In the frame of a six-legged robot this rail runs from a middle hip towards an end hip. The datum is the middle hip's swing axis at half the rail's height, with y along the rail and z along the axis: hip plates lie at z = ±16, with M5 screws at x = ±6, y = 46.5 and 58.5 and a 5 mm dowel at (0, 52.5), and the next rail, 25 mm wide and 32 high, meets this one in a plane through (0, 142.7, 0) with the normal (-0.224, 0.966, -0.129). A pulley of 37 mm radius turns about the axis, and its 3 mm rope must not jump out when slack; the leg loads the hip with 180 N and 80 Nm about y, shared with a second rail opposite, and two rails of this hand are needed a year.

Two pieces justify nothing beyond a saw and a drill. I take 25 x 32 mm bar, the section of the next rail, in 6061-T6 because the two are welded. The far end is a compound mitre on the given plane. The screw and dowel holes are drilled and reamed after welding, so that the weld's pull doesn't shift them.

The near end stands 38.5 mm from the axis, 1.5 mm off the pulley's rim. That is half the rope's thickness, so a slack rope stays in its groove. Half of the 80 Nm twists the solid bar with about 9 MPa, so there is metal to spare: three 18 mm cross holes at y = 78, 100 and 122 take out 52 g and leave 4 mm between them. Beside each hole two 7 mm strips carry the twist as side forces of 1.6 kN. The 4 mm webs are too thin to hold the strips straight, so I count them as bending over the whole 62 mm row: 1.6 kN on a lever of 31 mm gives about 68 MPa. 6061-T6 yields at 240 MPa, and at a little over 100 beside the weld, so the holes may stay.

The model, in build123d:

```python
"""Long rail left."""

import math
from build123d import *

HIP_Z = 423  # height of the six swing joints
MID_X, END_X, END_Y = 270, 230, 212  # places of the middle and the end hips
SLOPE, YAW = 30, 30  # hips lean down the body's slope; the end hips are turned fore and aft
CLEAR = {2: 2.4, 3: 3.4, 4: 4.5, 5: 5.5, 6: 6.6}
DOWEL_D = 5  # ISO 2338 m6 in H7 holes
ROPE = 3
SWING_R = 37
RAIL_W, RAIL_H, RAIL_BORE = 25, 32, 18
RAIL_START = SWING_R + ROPE / 2  # a rail's end stands so near the rim that a slack rope can't leave its groove
WING_HOLES = [(x, y) for x in (-6, 6) for y in (46.5, 58.5)]
WING_DOWEL = 52.5
BEAM_Y = 290
BEAM_Z = 429
BEAM_T = 3
DOWN = (Align.CENTER, Align.CENTER, Align.MAX)


def sin(a):
    return math.sin(math.radians(a))


def cos(a):
    return math.cos(math.radians(a))


def at(origin=(0, 0, 0), z=(0, 0, 1), x=None):
    """A place by its origin and axes."""
    return Plane(origin=origin, x_dir=x or ((0, 1, 0) if abs(z[0]) > 0.9 else (1, 0, 0)), z_dir=z).location


def hip_frame(side, row):
    """On a swing axis: x down the body's slope, z along the axis."""
    return Pos(side * (END_X if row else MID_X), row * END_Y, HIP_Z) * Rot(0, 0, row * YAW if side > 0 else 180 - row * YAW) * Rot(0, SLOPE, 0)


def drill(plane, points, d, depth):
    """Holes that go down from a plane."""
    with Locations(*[plane.location * Pos(*p) for p in points]):
        Cylinder(d / 2, depth, align=DOWN, mode=Mode.SUBTRACT)


SHORT_RAIL = (MID_X - END_X) / sin(YAW)
LONG_RAIL = END_Y - SHORT_RAIL * cos(YAW)
NOSE = (BEAM_Y - BEAM_T - END_Y) / cos(YAW)
RAILS = {"Long rail": (LONG_RAIL, YAW / 2), "Short rail": (SHORT_RAIL, YAW / 2), "End block": (NOSE, 90 - YAW)}


def rail_cut(kind, hand):
    """The plane that a rail's far end lies in: upright in the robot, but oblique to z, as the hip's axis leans. The rail runs from its hip along y * hand."""
    length, angle = RAILS[kind]
    angle = YAW if kind == "End block" else -angle
    return Plane(origin=(0, hand * length, 0), z_dir=(sin(angle) * cos(SLOPE), hand * cos(angle), sin(angle) * sin(SLOPE)))


def beam_underside(hand):
    """Trims another kind of rail, the end block; it doesn't cut this one."""
    fold = at((0, hand * BEAM_Y, BEAM_Z), (0, hand * sin(SLOPE), cos(SLOPE))) * Pos(0, 0, -BEAM_T)
    return Plane(hip_frame(1, hand).inverse() * fold)


NOSE_RELIEF = 1  # for end blocks only
RAIL_WINDOWS = (78, 100, 122)
kind = "Long rail"
hand = 1

cut, slope = rail_cut(kind, hand), beam_underside(hand).offset(-NOSE_RELIEF)
with BuildPart() as bar:
    with Locations((0, hand * (RAIL_START + 80), 0)):
        Box(RAIL_W, 160, RAIL_H)
    split(bisect_by=cut, keep=Keep.BOTTOM)
    drill(Plane.XY.offset(RAIL_H / 2), [(x, hand * y) for x, y in WING_HOLES], CLEAR[5], RAIL_H)
    drill(Plane.XY.offset(RAIL_H / 2), [(0, hand * WING_DOWEL)], DOWEL_D, RAIL_H)
    if kind == "Long rail":
        drill(Plane.YZ.offset(RAIL_W / 2), [(hand * y, 0) for y in RAIL_WINDOWS], RAIL_BORE, RAIL_W)
    if kind == "End block":
        split(bisect_by=slope, keep=Keep.BOTTOM)

result = bar.part
```
